The idle end of a robot's brush roller needs a bearing that comes out downward with the roller, without tools, for cutting off hair. The datum is the roller's axis at the inner face of the housing's end wall.

- End wall: 2 mm thick, with a slot 12.2 mm wide, round at the top, open below and widening by 4° on each side.
- A rib on the removable guard closes the slot 5 mm below the axis.
- Roller: a 3 mm steel pin that reaches 3 mm outward from the datum; the roller's end face is 3 mm inward.
- 1,200 rpm; up to 7 N across the pin.
- The bearing must not turn in the slot or slip outward. Hair and grit come from the inner side; keep them from the pin's end.
- 50,000 a year.

At 1,200 rpm the pin's surface runs at 0.19 m/s, and plain ABS would wear and warm up. So the cap only holds a bought bronze bush, 3 × 6 × 4 mm, in a seat of 5.96 mm. That leaves the cap a cheap ABS moulding.

Its body is 12 mm wide and fills the slot: round above, straight at the sides, and cut flat 5 mm below the axis. The sides keep it from turning, and the guard's rib bears on the flat and keeps it up. With the guard off, it drops out with the roller.

On the inner side a flange 17 mm across and 1.6 mm thick stands 0.2 mm off the wall. It covers the slot's edges and stops the cap from slipping outward, and it leaves 1.2 mm to the turning roller. The outer end is closed by 1.3 mm of plastic, with a 3.6 mm hollow before it that gives the pin's end 0.8 mm of room.

The part in CadQuery (millimetres):

```python
"""Bearing cap. Sits in the slot of the housing's end wall, where the guard holds it.

The origin is on the roller's axis, 0.2 mm inward of the wall's inner face; z points outward and y up.
"""

import math
import cadquery as cq

STEEP = 0.6
LAND = 2.6
SNUG = 0.04
ROLLER_Z = 19
HEAD_Z = 14


def on(y, r, angle):
    """The point at an angle (in radians) on the circle of radius r round (0, y)."""
    return r * math.cos(angle), y + r * math.sin(angle)


def across(point):
    return -point[0], point[1]


flat = HEAD_Z - ROLLER_Z

# The taut outline round two circles, cut off at the flat
tangent = math.asin((6.05 - 6) / 3)
corner = math.asin((flat + 3) / 6.05)
upper = on(0, 6, tangent)
lower = on(-3, 6.05, tangent)
middle = on(-3, 6.05, (tangent + corner) / 2)
end = on(-3, 6.05, corner)

body = (
    cq.Workplane("XY")
    .moveTo(*across(end))
    .lineTo(*end)
    .threePointArc(middle, lower)
    .lineTo(*upper)
    .threePointArc((0, 6), across(upper))
    .lineTo(*across(lower))
    .threePointArc(across(middle), across(end))
    .close()
    .extrude(5.3, taper=STEEP)
)

half = math.sqrt((17 / 2) ** 2 - flat**2)
flange = (
    cq.Workplane("XY")
    .moveTo(half, flat)
    .threePointArc((0, 17 / 2), (-half, flat))
    .close()
    .extrude(-1.6)
)

# The bore opens with a lead-in and narrows to a straight land
lead = 0.3
bore = (6 - SNUG) / 2
mouth = bore + (2.4 + 1.6 - LAND - lead) * math.tan(math.radians(STEEP))
bores = (
    cq.Workplane("XZ")
    .polyline([
        (0, -1.6),
        (mouth + lead, -1.6),
        (mouth, -1.6 + lead),
        (bore, 2.4 - LAND),
        (bore, 2.4),
        (3.6 / 2, 2.4),
        (3.6 / 2, 4),
        (0, 4),
    ])
    .close()
    .revolve(360, (0, 0, 0), (0, 1, 0))
)

cap = body.union(flange).cut(bores)

result = cap
```
